At the tip of each load arm of a forklift, a channel rail ends, and this part has to tie the rail's lower flange and web to the arm's front skin without closing the rail. From the arm's lower inner corner, a 12 mm floor lies lowest; on it the rail stands from 12 to 210 mm up and reaches 70 mm outward, with 20 mm walls and its mouth toward the truck's middle; 4 mm strips line its flanges and web. The skin's lower edge is 198 mm up, steered wheels sweep past from 200 mm outward, and rollers must pass in and out through the rail's open end, one of which presses the lower flange with 59 kN some 115 mm behind the rail's end; 80 are needed a year.

The rail's open end decides the outline. An L-shaped plate covers the floor, the lower flange and the web, and leaves everything above the flange and inside the web open, so a complete roller carriage can roll in from the tip.

It is laser-cut from 15 mm S355 and welded to the rail and the skin. Its top edge meets the skin's lower edge at 198 mm and runs out to 175 mm, which gives a long seam and still stays 25 mm clear of the wheels' sweep. Lower down the outer edge draws back to 135 mm, with a 40 mm radius under the top corner.

The inner corner at the flange has a 4 mm radius. A narrow tapered slot stands beside the rail's web.

CAD program (CadQuery, mm):

```python
"""Rail end plate. x runs outward from the truck's middle and y up from the ground; the arm's lower inner corner lies at (655, 167)."""

import cadquery as cq

ARM_Z0 = 167
NOSE_Z = 365
RAIL_Y, RAIL_Z, RAIL_H, RAIL_D, RAIL_WALL = 655, 278, 198, 70, 20
RAIL_BACK, RAIL_Z0 = RAIL_Y + RAIL_D, RAIL_Z - RAIL_H / 2
END_T = 15
TRACK_Z = RAIL_Z0 + RAIL_WALL  # underside of the strip on the lower flange


def outline(*corners):
    """A polygon, END_T thick; a third number rounds that corner."""
    body = cq.Workplane("XY").polyline([c[:2] for c in corners]).close().extrude(END_T)
    for x, y, radius in (c for c in corners if len(c) == 3):
        body = body.edges(cq.selectors.NearestToPointSelector((x, y, END_T / 2))).fillet(radius)
    return body


web = RAIL_BACK - RAIL_WALL  # the rail's end stays open inside its web, for the rollers
plate = outline((RAIL_Y, ARM_Z0), (790, ARM_Z0, 6), (806, NOSE_Z - 27, 40), (830, NOSE_Z), (web, NOSE_Z), (web, TRACK_Z, 4), (RAIL_Y, TRACK_Z))
plate = plate.cut(outline((732, NOSE_Z - 16, 4), (770, NOSE_Z - 16, 4), (758, 272, 3), (746, 272, 3)))

result = plate
```
